Outer skin of the lower wall of a drone's front right duct. With an inner skin and blocks bonded between the two, it makes a box that carries the craft's weight from a foot to the body. Datum: the duct's axis, with z from the duct's underside; angle 0 points to the craft's middle, anticlockwise from above.

- It stands on a foam rim at z 24 and enters a channel in the ring above, whose floor is at z 75.4 and whose outer wall is at radius 160.
- The blocks' outer faces are at radius 159.4, and so are those of the sills, which are bonded between the skins just above the rim and close the box below.
- M3 screws pass through at −42°, 0° and 42°, and at 130.5° and 139.5°, each at z 31 and 65.
- Leads cross the wall at 0°, in a way 12 mm wide, from z 70 up. No edge of the part may touch them.
- Torsion: 4.7 N m in each half of the ring, round an enclosed area of 500 mm².
- 25 a year, outdoors.

Torsion in a closed box runs as shear in its skins, so this has to be a continuous sheet of something stiff. I use 0.4 mm 5052, laser-cut, rolled and painted. The shear is 4,700/(2 × 500 × 0.4) = 12 MPa.

The outside radius is 159.9 mm, which leaves 0.1 mm for glue at the channel's wall and at the blocks. The height is 51.4 mm, from rim to channel floor.

The strip stays open, with a 0.8 mm seam that takes up errors in length. I put the seam at 0°, where a block lies behind it. The two screws there pass through the seam itself and clamp both ends to that block, so it serves as the strap.

All ten screw holes are 3.6 mm, loose enough for a rolled part. The notch for the leads, 15 mm wide and 7 mm deep, is 1.5 mm wider than their way on each side.

The model, in CadQuery:

```python
"""Right skirt, on the duct's axis. Its lower edge is at z = 0 here, which is z 24 in the brief."""

import math

import cadquery as cq

BOND = 0.1
DUCT_R = 160
SKIN = 0.4
SKIRT_R = DUCT_R - BOND  # outside of the outer skins
SEAM, SKIN_HOLE = 0.8, 3.6  # skirts and liners are open strips, sprung against their channels: the seam takes up what they are long or short
RING_Z, RING_H, RING_WALL = 70, 12, 1.2  # the ring above, of H-section: its underside, height and wall
RING_LAP = (RING_H - RING_WALL) / 2  # depth of the channels that take the skins
RIM_H = 24
SKIRT_H = RING_Z + RING_LAP - RIM_H
STRUT_ANGLE = 135
SKIN_NOTCH = (15, 7)  # larger than the way, so the leads touch no skin's edge
MOUNT_ANGLE = 42  # the duct is bolted at 0 and at this angle to each side
MOUNT_ZS = (31, 65)
FOOT_BOLT_ANGLE = 4.5
SIDES = (1, -1)


def radial(angle, r, z):
    """A place on a duct's wall, its Z along the radius."""
    x, y = math.cos(math.radians(angle)), math.sin(math.radians(angle))
    return cq.Plane(origin=(r * x, r * y, z), xDir=(0, 0, -1), normal=(x, y, 0))


MOUNT_ANGLES = (-MOUNT_ANGLE, 0, MOUNT_ANGLE)
MOUNT_HOLES = [(angle, z - RIM_H) for angle in MOUNT_ANGLES for z in MOUNT_ZS]  # the middle block is the seam's strap, and its screws clamp both ends
FOOT_BOLTS = [(s * FOOT_BOLT_ANGLE, z) for s in SIDES for z in MOUNT_ZS]


def skirt_holes(foot):
    """The holes of a skirt whose foot lies to that side (1, -1)."""
    return MOUNT_HOLES + [(foot * STRUT_ANGLE + angle, z - RIM_H) for angle, z in FOOT_BOLTS]


inner_r = SKIRT_R - SKIN
height = SKIRT_H
holes = skirt_holes(1)
notch_w, notch_h = SKIN_NOTCH

skin = cq.Workplane("XY").circle(SKIRT_R).circle(inner_r).extrude(height)
skin = skin.cut(
    cq.Workplane("XY", origin=(inner_r, 0, 0)).box(4, SEAM, height, centered=(True, True, False))
)
for angle, z in holes:
    skin = skin.cut(
        cq.Workplane(radial(angle, inner_r, z)).circle(SKIN_HOLE / 2).extrude(2, both=True)
    )
skin = skin.cut(
    cq.Workplane("XY", origin=(inner_r, 0, height - notch_h))
    .box(4, notch_w, notch_h, centered=(True, True, False))
)

result = skin
```
